Grease pumped behind this piece tightens a rubber track. It slides in a blind cylinder, 30 mm in bore and 44 mm deep, and pushes the idler's carrier forward through a coil spring.

From the cylinder's floor: the mouth is at 44 mm and the carrier's flat face at 56 mm in normal running. The spring, 24 mm outside, stands in a pocket in the carrier whose floor is at 87 mm, and must be 60 mm long as fitted. Leave a 4 mm gap to the carrier's face, which the mechanic gauges with a key; on a hard knock the carrier closes it. Leave 16 mm for grease behind, so that the track can be slackened.

A relief valve opens at 70 bar. The seal is an O-ring 25 x 3. Rain and fire water reach the front end. Two per robot, 120 a year.

The positions give the length: from 16 mm off the floor to 4 mm short of the carrier is 36 mm. The spring must end 27 mm from the floor, so its pocket is 25 mm deep from the nose, and 25 mm wide to clear the coils.

That pocket decides where the seal goes. The O-ring's groove has a floor of 25.2 mm; cut around the pocket it would leave a wall of 0.1 mm. So it sits behind the pocket, 28 to 32 mm from the nose, in solid metal. The ring is squeezed from 3 to 2.4 mm, a fifth.

At 70 bar the grease pushes with 7 × 707 = 4.9 kN. On a knock the nose's rim takes it on 164 mm², or 30 MPa, easy for stainless 304, which also stands the water without a coating that could wear off. It is turned to 29.88 mm for a free slide. Chamfers of 0.5 mm at the nose and 1 mm at the back ease it in.

The model, in build123d:

```python
"""Tension plunger. z from its nose."""

from math import acos, sin, tan
from build123d import *

LEAD_IN = 0.5
IDLER_TAIL = 70
ROD_PLAY = 0.12
PLUNGER_D = 30
PLUNGER_L = 36
PLUNGER_SEAL = 30
PLUNGER_GROOVE = 25.2
RECOIL = 4
IDLER_SPRING_L = 60
IDLER_SPRING_AT = 39
SPRING_POCKET = 25
PLUNGER_AT = IDLER_TAIL + RECOIL
PLUNGER_HOLLOW = IDLER_SPRING_AT + IDLER_SPRING_L - PLUNGER_AT
GROOVE_W = 4


def outline(*corners):
    """A face through corners (u, v) or (u, v, radius)."""
    ends = []
    for k, corner in enumerate(corners):
        here, radius = Vector(*corner[:2]), corner[2] if len(corner) > 2 else 0
        if not radius:
            ends.append((here, None, here))
            continue
        back, on = ((Vector(*corners[(k + step) % len(corners)][:2]) - here).normalized() for step in (-1, 1))
        half = acos(back.dot(on)) / 2
        ends.append((here + back * (radius / tan(half)), here + (back + on).normalized() * (radius / sin(half) - radius), here + on * (radius / tan(half))))
    edges = []
    for (start, middle, end), following in zip(ends, ends[1:] + ends[:1]):
        if middle is not None:
            edges.append(Edge.make_three_point_arc(start, middle, end))
        if (following[0] - end).length > 1e-6:
            edges.append(Edge.make_line(end, following[0]))
    face = Face(Wire(edges))
    return face if face.normal_at().Z > 0 else -face


def half_section(*corners):
    """Half the section of a round piece, in XZ, through corners (r, z) or (r, z, chamfer)."""
    points = []
    for k, corner in enumerate(corners):
        here = Vector(*corner[:2])
        neighbours = [Vector(*corners[(k + step) % len(corners)][:2]) for step in (-1, 1)]
        points += [here + (n - here).normalized() * corner[2] for n in neighbours] if len(corner) > 2 else [here]
    return Plane.XZ * outline(*[(p.X, p.Y) for p in points])


def groove(z, top, bottom, width=GROOVE_W):
    """Corners of a groove in a diameter, in rising z."""
    return [(top / 2, z - width / 2), (bottom / 2, z - width / 2), (bottom / 2, z + width / 2), (top / 2, z + width / 2)]


def plunger_blank(hollow=()):
    d = PLUNGER_D - ROD_PLAY
    return half_section(*(hollow or [(0, 0)]), (d / 2, 0, LEAD_IN), *groove(PLUNGER_SEAL, d, PLUNGER_GROOVE), (d / 2, PLUNGER_L, 1), (0, PLUNGER_L))


with BuildPart() as part:
    revolve(plunger_blank([(0, PLUNGER_HOLLOW), (SPRING_POCKET / 2, PLUNGER_HOLLOW), (SPRING_POCKET / 2, 0)]), Axis.Z)

result = part.part
```
